- Job: bottom of a toy robot's torso. It joins torso, legs and spring motor.
- Datum: x = 0 on the centre plane, y = 0 at mid-depth of the side walls, rear positive.
- Torso walls, 0.25 mm thick, stand on it: 46 wide, 37.5 deep, with the front rising to a ridge 6.3 further forward. Their tabs, 7 wide, come down at x ±17.5, front and rear.
- Leg tabs, 3 × 0.25, come up at x ±12.9 and ±21.4, y −5 and 11.
- Motor tabs, 3 × 0.5, come down at x ±8.75, y −3.5 and 12.5.
- Two 0.5 mm strips pass through at x ±15, y 4.5, and swing over 7.3 mm along y.
- Loads at the key's axis, 20 above the floor: 10 N push along x, and 45 N mm of winding torque.
- Indoors, dry. 2,000 a year.

The hand on the key sets the thickness. A 10 N push 20 mm up is 200 N mm, so the motor's tabs, 17.5 mm apart, pull and press with about 11 N. Winding adds 45 / 16 ≈ 3 N. I use 0.5 mm DC01, eight times as stiff as the walls' 0.25 mm.

All openings lie in one flat sheet, so it is laser cut in one pass and needs no die. Slots have 0.125 mm of play on each side of a tab. The strips get slots of 1.6 × 20 mm, well beyond their 7.3 mm swing, so they never rub here and are easy to feed in.

The torso's tabs pass through open notches at the edge. Between these, three lips are bent up outside the walls, two in front and one behind, with a 0.15 mm gap. They stop the thin lower edges from spreading. The two rear tabs stand just 28 mm apart. A rear lip as wide as that would take up the notches' 0.125 mm of play with its root, and the tabs might jam on it, so the lip is 27.75 mm wide and leaves the play free on each side.

The model, in build123d:

```python
"""Floor."""

from math import acos, atan2, cos, degrees, hypot, radians, sin, tan
from build123d import *

TIN = 0.25
BEND = 0.25  # inside radius of lips and folds
FOLD = 0.125  # inside radius of tabs that are folded after fitting
PLAY = 0.125  # between a tab and each side of its slot
LIP_GAP = 0.15  # between a lip and the wall that it embraces
TAB_W, TAB_REACH, TAB_CORNER = 3, 2, 0.6
FLOOR_T = 0.5  # the floor carries the motor against the hand on the key
LEG_X, LEG_Y = 17.25, 3
LEG_W = 8.5
LEG_TAB_Y = 8  # tabs through floor and foot
LIP_CORNER = 0.8
TORSO_W, TORSO_D, RIDGE = 46, 37.5, 6.3
TORSO_BEND = 0.5
CHEST_ANGLE = degrees(atan2(RIDGE, TORSO_W / 2))
FLOOR_TAB_X = 17.5
FLOOR_TAB_W = 7
FLOOR_LIP, FLOOR_LIP_FROM, FLOOR_LIP_TO, REAR_LIP_W = 2.4, 0.8, 13.3, 27.75  # the rear lip just fills the edge between its notches
ARBOR_Y = 4.5
STEEL = 0.5
FRAME_GAP = 17
FRAME_TAB_X = (-8, 8)
STRIP_X = 15
FLOOR_SLOT_W = 1.6
FLOOR_SLOT_L = 20
Y = Vector(0, 1, 0)
Z = Vector(0, 0, 1)
SIDES = (1, -1)


def radial(radius, angle):
    return Vector(radius * cos(radians(angle)), radius * sin(radians(angle)))


def outline(corners):
    """A face through corners (x, y) or (x, y, radius)."""
    points, turns = [Vector(c[0], c[1]) for c in corners], []
    for k, corner in enumerate(corners):
        here, radius = points[k], corner[2] if len(corner) > 2 else 0
        back, on = (points[k - 1] - here).normalized(), (points[(k + 1) % len(points)] - here).normalized()
        half = acos(back.dot(on)) / 2
        crest = here + (back + on).normalized() * radius * (1 / sin(half) - 1) if radius else None
        turns.append((here + back * radius / tan(half), crest, here + on * radius / tan(half)))
    edges = []
    for (start, crest, end), following in zip(turns, turns[1:] + turns[:1]):
        if crest is not None:
            edges.append(Edge.make_three_point_arc(start, crest, end))
        if (following[0] - end).length > 1e-6:
            edges.append(Edge.make_line(end, following[0]))
    face = Face(Wire(edges))
    return face if face.normal_at().Z > 0 else -face


def bent(points, t=TIN, r=BEND):
    """The section of sheet t thick whose middle follows points, bent at inside radius r."""
    points = [Vector(*p) for p in points]
    ways = [(b - a).normalized() for a, b in zip(points, points[1:])]
    faces = {1: [], -1: []}
    for point, before, after in zip(points, ways[:1] + ways, ways + ways[-1:]):
        mitre = Z.cross(before + after) / (1 + before.dot(after))
        turn = before.cross(after).Z
        for side in SIDES:
            spot = point + mitre * (side * t / 2)
            faces[side].append((spot.X, spot.Y, 0 if abs(turn) < 1e-9 else r if turn * side > 0 else r + t))
    return outline(faces[1] + faces[-1][::-1])


def tab_length(through=TIN, reach=TAB_REACH, angle=90, t=TIN, r=FOLD):
    """A tab's length while it is still straight."""
    return through + t / 2 + reach - (r + t / 2) * (2 * tan(radians(angle) / 2) - radians(angle))


def tab(at, out, over, folded, width=TAB_W, through=TIN, reach=TAB_REACH, angle=90, t=TIN, r=FOLD, corner=TAB_CORNER):
    """A tab that leaves a sheet's edge along out, passes through another piece and is folded toward over."""
    knee = Vector(through + t / 2, 0)
    if folded:
        tip = knee + radial(reach, angle)
        path = [(-t, 0), (knee.X, 0), (tip.X, tip.Y)]
    else:
        tip = Vector(tab_length(through, reach, angle, t, r), 0)
        path = [(-t, 0), (tip.X, 0)]
    with BuildPart() as strip:
        extrude(bent(path, t, r), width / 2, both=True)
        if corner:
            ends = [e for e in strip.edges() if abs(e.length - t) < 1e-6 and hypot(e.center().X - tip.X, e.center().Y - tip.Y) < 1e-4]
            fillet(ends, corner)
    return Plane(at, x_dir=out, z_dir=out.cross(over)) * strip.part


def lip(at, out, over, width, height, corner=LIP_CORNER, t=TIN):
    """A lip bent up square at a sheet's edge; height counts from the sheet's outer face."""
    return tab(at, out, over, True, width, BEND, height - t / 2, t=t, r=BEND, corner=corner)


LEG_TABS = [(x, side * LEG_TAB_Y) for x in (LEG_W / 2 - TIN / 2, -LEG_W / 2 - TIN / 2) for side in SIDES]
SLOT_W, SLOT_L = TIN + 2 * PLAY, TAB_W + 2 * PLAY


def notch(at, inward, width, depth=2):
    """The cut in a sheet's edge that lets a tab pass."""
    with BuildSketch() as gap:
        with Locations(Location(at + inward * (TIN / 2 + PLAY), degrees(atan2(inward.Y, inward.X)))):
            Rectangle(depth, width, align=(Align.MAX, Align.CENTER))
    return gap.sketch


def pentagon(width, depth, inset=0):
    """The plan of a box with a ridged front: rear corner, front corner, ridge, and back up the other side."""
    slope = tan(radians(CHEST_ANGLE))
    half, ridge = width / 2 - inset, -depth / 2 - width / 2 * slope + inset / cos(radians(CHEST_ANGLE))
    return [(-half, depth / 2 - inset), (-half, ridge + half * slope), (0, ridge), (half, ridge + half * slope), (half, depth / 2 - inset)]


def on_chest(x, inset=TIN / 2):
    """The place in the chest's wall at x, and the way into the torso."""
    ridge = pentagon(TORSO_W, TORSO_D, inset)[2][1]
    return Vector(x, ridge + abs(x) * tan(radians(CHEST_ANGLE))), radial(1, 90 + CHEST_ANGLE * x / abs(x))


BACK_Y = (TORSO_D - TIN) / 2
CHEST_FLOOR_TABS = [on_chest(side * FLOOR_TAB_X) for side in SIDES]
BACK_FLOOR_TABS = [(Vector(side * FLOOR_TAB_X, BACK_Y), -Y) for side in SIDES]
FLOOR_INSET = BEND - LIP_GAP


def floor_lips():
    """The middle of each lip's root, the way out of the floor, and its width."""
    front = [on_chest(side * (FLOOR_LIP_FROM + FLOOR_LIP_TO) / 2, FLOOR_INSET) for side in SIDES]
    width = (FLOOR_LIP_TO - FLOOR_LIP_FROM) / cos(radians(CHEST_ANGLE))
    return [(at, -inward, width) for at, inward in front] + [(Vector(0, TORSO_D / 2 - FLOOR_INSET), Y, REAR_LIP_W)]


def floor_plan():
    with BuildSketch() as plan:
        add(outline([(x, y, TORSO_BEND) for x, y in pentagon(TORSO_W, TORSO_D, FLOOR_INSET)]))
        for at, inward in CHEST_FLOOR_TABS + BACK_FLOOR_TABS:
            add(notch(at, inward, FLOOR_TAB_W + 2 * PLAY), mode=Mode.SUBTRACT)
        for side in SIDES:  # slots for the legs' tabs, the strips and the motor's tabs
            with Locations(*[(side * (LEG_X + x), LEG_Y + y) for x, y in LEG_TABS]):
                Rectangle(SLOT_W, SLOT_L, mode=Mode.SUBTRACT)
            with Locations((side * STRIP_X, ARBOR_Y)):
                Rectangle(FLOOR_SLOT_W, FLOOR_SLOT_L, mode=Mode.SUBTRACT)
            with Locations(*[(side * (FRAME_GAP + STEEL) / 2, ARBOR_Y + x) for x in FRAME_TAB_X]):
                Rectangle(STEEL + 2 * PLAY, SLOT_L, mode=Mode.SUBTRACT)
    return plan.sketch


with BuildPart() as floor:
    extrude(floor_plan(), FLOOR_T)
    for at, out, width in floor_lips():
        add(lip(at + Z * FLOOR_T / 2, out, Z, width, FLOOR_LIP, t=FLOOR_T))

result = floor.part
```
